Two upright side plates carry a robot's arms, and one of these pieces ties them together at the top, another 148 mm lower. With x from the middle and y backwards from the shoulder axis, the plates' inner faces are at x = ±60 and take M5 screws at y = 73 and 106; the chest's covers are fastened by M4 screws at x = ±42 and y = −27, 18 and 98; a camera lead rises at (0, 24); and the column's front, at y = 137, must stay clear. An arm stretched sideways with 5 kg tilts its plate with about 120 Nm, so each piece pulls or pushes with 810 N; 100 a year are needed.

The side plates must stay parallel, so the length between them, 120 mm, has to be exact and the ends square. That is quick to mill from 10 mm 6061-T6 plate.

It runs from y = −50 to 120, which takes in all six cover screws and stays 17 mm off the column. A window of 62 × 110 mm passes the camera's lead and saves weight. It leaves a strip 30 mm wide at the front and another at the back.

The M5 threads, 12 mm deep in the end faces, feed the rear strip 15.5 mm off its middle. Pull and bending together give 810 / 300 + 810 × 15.5 / 1,500 = 11 MPa.

The hole pattern is the same on both faces, so one piece serves above and below.

The part in CadQuery (millimetres):

```python
"""Bridge. Here y = 0 lies 178 mm behind the shoulder axis, so that axis is at y = -178; z = 0 is at half the thickness."""

import cadquery as cq

PITCH = {2.5: 0.45, 3: 0.5, 4: 0.7, 5: 0.8, 6: 1, 8: 1.25, 10: 1.5}
CARRIAGE_X = 60
BRIDGE_T, BRIDGE_Y, BRIDGE_SCREW_Y = 10, (-228, -58), (-212, -105, -72)
CHEST_SCREW_X, CHEST_SCREW_Y = 42, {"front": -205, "mast": -160, "rear": -80}


def holes(body, plane, places, d, depth):
    return body.copyWorkplane(cq.Workplane(plane)).pushPoints(places).hole(d, depth)


def tapped(body, plane, places, d, depth):
    """Blind threads, with the core drilled three pitches further."""
    body = holes(body, plane, places, d, depth)
    core = round(d - PITCH[d] + 0.001, 2 if d < 3 else 1)
    return holes(body, plane, places, core, depth + 3 * PITCH[d])


def pairs(points):
    return [(s * x, y) for x, y in points for s in (1, -1)]


middle = (0, sum(BRIDGE_Y) / 2, 0)
window = cq.Workplane("XY", origin=middle).box(62, 110, 2 * BRIDGE_T).edges("|Z").fillet(10)
bridge = (
    cq.Workplane("XY", origin=middle)
    .box(2 * CARRIAGE_X, BRIDGE_Y[1] - BRIDGE_Y[0], BRIDGE_T)
    .cut(window)
)

for s in (1, -1):
    side = cq.Plane(origin=(s * CARRIAGE_X, 0, 0), xDir=(0, 1, 0), normal=(s, 0, 0))
    bridge = tapped(bridge, side, [(y, 0) for y in BRIDGE_SCREW_Y[1:]], 5, 12)

top = cq.Plane(origin=(0, 0, BRIDGE_T / 2), xDir=(1, 0, 0), normal=(0, 0, 1))
bridge = holes(bridge, top, pairs([(CHEST_SCREW_X, y) for y in CHEST_SCREW_Y.values()]), 4, BRIDGE_T)

result = bridge
```
